- Joins a hollow motor shaft to a swivel air fitting, and carries a thin index vane. Turns at 600 rpm; must hold vacuum at 0.6 bar below ambient.
- Datum: the shaft's upper end, heights up.
- Shaft: 5 mm, bore 2, with two flats 0.5 deep and 3.5 long at its end, 120° apart. The motor's rear face is at −6.6 mm.
- Fitting, above: M5 thread 3 mm long, sealed by a gasket 5 × 7.6 on the face that it is screwed against.
- Vane: 0.5 mm thick, must not turn on the coupling or touch the gasket.
- Vane's sensor: slot from 4.4 to 10.4 mm up; its prongs come within 6 mm of the axis.
- Dry, clean air. 1,000 a year.

Everything here is round, small and threaded, so I turn it from free-machining brass, which takes a clean M5 and smooth sealing faces.

The shaft's bore is 5.02 mm and 3.6 deep, 3 mm clear of the motor. It ends in a shoulder on the shaft's end. A gland in that shoulder, 4.1 across and 0.8 deep, squeezes a 2 × 1 O-ring by 20%, however the coupling is tightened. Two M2.5 set screws in a 10 mm collar bear on the flats; the collar clears the sensor's prongs by at least 1 mm.

Above it a 7 mm neck rises to 6.9 mm, inside the sensor's slot, with the M5 port tapped 4.2 deep. Two flats, 6.4 apart, clock the vane and still leave 0.7 mm of wall at the thread. They are cut 0.7 mm deep, so the vane lies 0.2 below the neck's end and the gasket seats on the neck alone.

The part in FreeCAD (millimetres):

```python
"""Coupling. From below: the shaft's bore, its shoulder and gland, a web; from above, the swivel's M5 port.
z = 0 is its lower end, 3.6 below the shaft's upper end; R_SHAFT and COUPLING_Z are heights from the motor's front face."""

import math

import FreeCAD as App
import Part
from FreeCAD import Vector

PITCH = {2: 0.4, 2.5: 0.45, 3: 0.5, 4: 0.7, 5: 0.8}
LEAD_IN = 0.3
HUB_BORE = 5.02
AIR_BORE = 2
R_SHAFT = (-9.5, 41.6)
GLAND_D = 4.1
GLAND_H = 0.8
COUPLING_Z, COUPLING_H, COUPLING_COLLAR, COUPLING_NECK = 38, 10.5, (10, 4.2), 7
COUPLING_SCREW_Z, COUPLING_SCREWS = 2.1, (210, 330)
COUPLING_BORED = R_SHAFT[1] - COUPLING_Z
PORT_DRILLED, PORT_TAPPED = 5.4, 4.2  # M5 port; the fitting seals by its own gasket on the neck's end
VANE_T = 0.5
VANE_FLATS = 6.4
VANE_SEAT = VANE_T + 0.2  # the flats' depth: the vane lies below the neck's end, so that the fitting's gasket seats on the neck alone


def bore(point, way, d, depth):
    """A hole that goes in at point, against way."""
    return Part.makeCylinder(d / 2, depth, point, way * -1)


def radial(angle, r, z):
    """A point at radius r and height z, and the way outwards there."""
    a = math.radians(angle)
    way = Vector(math.cos(a), math.sin(a), 0)
    return way * r + Vector(0, 0, z), way


def section(points):
    points = [Vector(x, 0, z) for x, z in points]
    return Part.Face(Part.makePolygon(points + points[:1]))


(collar, collar_h), r, c = COUPLING_COLLAR, HUB_BORE / 2, LEAD_IN
top, up, gland = Vector(0, 0, COUPLING_H), Vector(0, 0, 1), COUPLING_BORED + GLAND_H
coupling = section([(r + c, 0), (collar / 2 - c, 0), (collar / 2, c), (collar / 2, collar_h - c), (collar / 2 - c, collar_h),
                    (COUPLING_NECK / 2, collar_h), (COUPLING_NECK / 2, COUPLING_H), (AIR_BORE / 2, COUPLING_H), (AIR_BORE / 2, gland),
                    (GLAND_D / 2, gland), (GLAND_D / 2, COUPLING_BORED), (r, COUPLING_BORED), (r, c)]).revolve(Vector(0, 0, 0), up, 360)
coupling = coupling.cut(bore(top, up, 5 - PITCH[5], PORT_DRILLED))
coupling = coupling.cut(bore(top, up, 5, PORT_TAPPED))
for y in (-VANE_FLATS / 2 - collar, VANE_FLATS / 2):
    coupling = coupling.cut(Part.makeBox(2 * collar, collar, VANE_SEAT, Vector(-collar, y, COUPLING_H - VANE_SEAT)))
for a in COUPLING_SCREWS:
    point, way = radial(a, collar / 2, COUPLING_SCREW_Z)
    coupling = coupling.cut(bore(point, way, 2.5, collar / 2 - 1))

result = coupling.removeSplitter()
Part.show(result)
```
